The knee head is the thigh's end of a prosthetic knee joint. Put the datum on the knee axis, x to the rear and z up the thigh.

- It is fast on a 12 mm axle. Thrust washers on both sides leave 37.2 mm between them.
- An oil damper pushes on a 10 mm pin at x 24.3, z 11.8, with up to 10.3 kN. The damper's eye is 14 mm wide and 20 mm across.
- A fixed stop sleeve, 16 mm across, lies at x -24, z 1 when the knee is straight. It must end the travel there and at 130° of bend, and takes 9.4 kN.
- A steel pyramid screws in from above: M22 x 1, with a 32 mm flange. It brings 220 N m of bending. It sits on a 1 mm shim, and a cross pin, 4 x 30 mm, locks it at x 0, z 15.
- A ring magnet, 24 x 18 x 1.5 mm, turns with the head round the axis.

A cover ahead clears a radius of 35 mm. Yearly need: 300.

Five neighbours meet here at set places, so the head is one block of 7075, milled from five sides. At 300 a year a forging tool wouldn't pay.

The body is 33 mm wide. Bosses of 18 mm bring it to 37 mm at the axle, which leaves 0.2 mm of side play, and one of them centres the magnet.

A slot of 14.4 mm splits the rear into two cheeks for the damper's eye. Each cheek holds 9.3 mm of the pin, so 10.3 kN gives 55 MPa.

The nose and the heel have hollows of 8 mm radius that cradle the stop sleeve, one when straight and one at 130°. The load then spreads over the sleeve instead of a line.

The top is flat at z 20. The pyramid's hole ends 2.4 mm above the axle bore. M4 screws lock the axle and the damper's pin, and the front one starts in a spot face because the surface slopes there.

The model, in CadQuery:

```python
"""Knee head."""

import math
import cadquery as cq

LEAD_IN = 0.3
SPOT_FACE_D = 6  # a square start for the small drills that enter a slope
PIN_FIT = 0.02


def polar(length, angle):
    """A step in the side view, at an angle above the rearward direction."""
    return length * math.cos(math.radians(angle)), length * math.sin(math.radians(angle))


KNEE_RANGE = 130
PYRAMID_THREAD_D, PYRAMID_THREAD_PITCH = 22, 1
PYRAMID_DEPTH = 10
KEY_PIN_D = 4
KEY_PIN_Z = -6
SHIM_T = 1

EDGE_R = 1.5
HEAD_HALF = 16.5
HEAD_TOP = 20
HEAD_BOSS_D = 18
HEAD_BOSS_HALF = 18.5
KNEE_AXLE_D = 12
CRANK_PIN_D = 10
(CRANK_X, CRANK_Z), HUB_R = polar(27, 26), 13
CRANK_R = HEAD_TOP - CRANK_Z
STOP_BAR = (-24, 1)
BUMPER_D = 16
HEEL = polar(math.hypot(*STOP_BAR), math.degrees(math.atan2(STOP_BAR[1], STOP_BAR[0])) + KNEE_RANGE)
HEAD = [(-30, 9.8, 2.5), (*STOP_BAR, -BUMPER_D / 2), (0, 0, HUB_R), (*HEEL, -BUMPER_D / 2), (23.7, -13.4, 2.5), (CRANK_X, CRANK_Z, CRANK_R), (-21, HEAD_TOP - 8, 8)]
HEAD_SLOT_HALF, HEAD_SLOT_FLOOR, HEAD_LOCK_Y, HEAD_LOCK_SUNK = 7.2, 13.5, 11.5, 4
HEAD_LOCK_D = 4


def belt(workplane, wheels):
    """The wire of a belt that runs anticlockwise round the wheels."""
    spans = []
    for (ax, ay, ra), (bx, by, rb) in zip(wheels, wheels[1:] + wheels[:1]):
        dx, dy = bx - ax, by - ay
        heading = math.atan2(dy, dx) + math.asin((ra - rb) / math.hypot(dx, dy))
        nx, ny = math.sin(heading), -math.cos(heading)
        spans.append(((ax + nx * ra, ay + ny * ra), (bx + nx * rb, by + ny * rb)))
    wire = workplane.moveTo(*spans[0][0])
    for (_, end), after in zip(spans, spans[1:] + spans[:1]):
        wire = wire.lineTo(*end).tangentArcPoint(after[0], relative=False)
    return wire.close()


head = (
    belt(cq.Workplane("XZ", origin=(0, HEAD_HALF, 0)), HEAD)
    .extrude(2 * HEAD_HALF)
    .faces("|Y")
    .edges()
    .fillet(EDGE_R)
)
boss = cq.Workplane("XZ", origin=(0, HEAD_BOSS_HALF, 0)).circle(HEAD_BOSS_D / 2).extrude(2 * HEAD_BOSS_HALF)
slot = cq.Workplane(origin=(HEAD_SLOT_FLOOR, 0, 0)).box(40 - HEAD_SLOT_FLOOR, 2 * HEAD_SLOT_HALF, 60, centered=(False, True, True))
head = head.union(boss).cut(slot)

# Knee axle and crank pin
head = (
    head.copyWorkplane(cq.Workplane("ZX", origin=(0, HEAD_BOSS_HALF, 0)))
    .cskHole(KNEE_AXLE_D, KNEE_AXLE_D + 2 * LEAD_IN, 90)
    .copyWorkplane(cq.Workplane("ZX", origin=(CRANK_X, HEAD_HALF, CRANK_Z)))
    .cskHole(CRANK_PIN_D, CRANK_PIN_D + 2 * LEAD_IN, 90)
)

# The pyramid is screwed in with 140 N m, which clamps its flange with 40 kN, on a shim picked to bring its flanks square. A cross pin in the shank's slot locks it.
seat = cq.Workplane("XY", origin=(0, 0, HEAD_TOP))
head = (
    head.cut(seat.circle(PYRAMID_THREAD_D / 2).extrude(-PYRAMID_DEPTH))
    .cut(seat.circle((PYRAMID_THREAD_D - PYRAMID_THREAD_PITCH) / 2).extrude(-(PYRAMID_DEPTH + 1.6)))
    .cut(seat.circle((PYRAMID_THREAD_D + 0.5) / 2).extrude(-0.5))
    .copyWorkplane(cq.Workplane("ZX", origin=(0, HEAD_HALF, HEAD_TOP + SHIM_T + KEY_PIN_Z)))
    .hole(KEY_PIN_D - PIN_FIT)
)

# Lock screws, which open into the axle and crank pin bores
axle_lock = cq.Workplane("YZ", origin=(-HUB_R, HEAD_LOCK_Y, 0))
crank_lock = cq.Workplane("YZ", origin=(CRANK_X + CRANK_R, HEAD_LOCK_Y, CRANK_Z))
head = (
    head.cut(axle_lock.circle(SPOT_FACE_D / 2).extrude(-HEAD_LOCK_SUNK))
    .cut(axle_lock.circle(HEAD_LOCK_D / 2).extrude(9))
    .cut(crank_lock.circle(HEAD_LOCK_D / 2).extrude(-5))
)

result = head
```
